Two 40 mm square posts of a machine tower stand with their facing sides 260 mm apart and need a member that ties them together, at four places in each machine, so 48 a year. Its outer side lies flush with the posts, because a cover sheet rests on all three; on some of the members an M4 screw holds that sheet, 130 mm from either post and at mid-height. When the robot on top of the tower stops hard, each end takes up to 70 N m of bending as the posts sway together, in a hall that is wiped down daily.

The member has to be flush with 40 mm posts and welded between them, so I saw it from 40 × 40 × 4 mm 304 tube, 260 mm long with square ends. The section modulus is about 5900 mm³, so 70 N m gives 12 MPa.

The 4 mm wall holds an M4 thread of nearly six turns, so the cover needs no nut inside the tube. I thread both sides at mid-length, and the rail then fits either side of the tower and either way round. A 6.6 mm hole through top and bottom lets gas out while the ends are welded shut. All holes are at the middle, where the bending from sway passes through zero.

The part in CadQuery (millimetres):

```python
"""Wing rail."""

import cadquery as cq

TUBE, TUBE_WALL, TUBE_R = 40, 4, 5  # the wall holds an M4 thread
PANEL = 1.5
CAB_D = 580
TOWER_BACK = 880
INSET = PANEL + TUBE / 2
LEG_Y = (INSET, CAB_D - INSET, TOWER_BACK - INSET)
WING_RAIL = LEG_Y[2] - LEG_Y[1] - TUBE
CLEAR = {3: 3.4, 4: 4.5, 5: 5.5, 6: 6.6, 8: 9, 10: 11, 12: 13.5}


def square_tube(length):
    bore = TUBE - 2 * TUBE_WALL
    outer = cq.Workplane("XY").box(TUBE, TUBE, length).edges("|Z").fillet(TUBE_R)
    inner = cq.Workplane("XY").box(bore, bore, length).edges("|Z").fillet(TUBE_R - TUBE_WALL)
    return outer.cut(inner)


def rail(length, holes=(0,)):
    """Along z, with y up and z = 0 at mid-length; M4 threads for the cover sheet in both sides, and a vent through top and bottom."""
    points = [(0, z) for z in holes]
    vents = cq.Workplane("XZ").pushPoints(points).circle(CLEAR[6] / 2).extrude(TUBE / 2, both=True)
    threads = cq.Workplane("YZ").pushPoints(points).circle(4 / 2).extrude(TUBE / 2, both=True)
    return square_tube(length).cut(vents).cut(threads)


def make_wing_rail():
    return rail(WING_RAIL)


result = make_wing_rail()
```
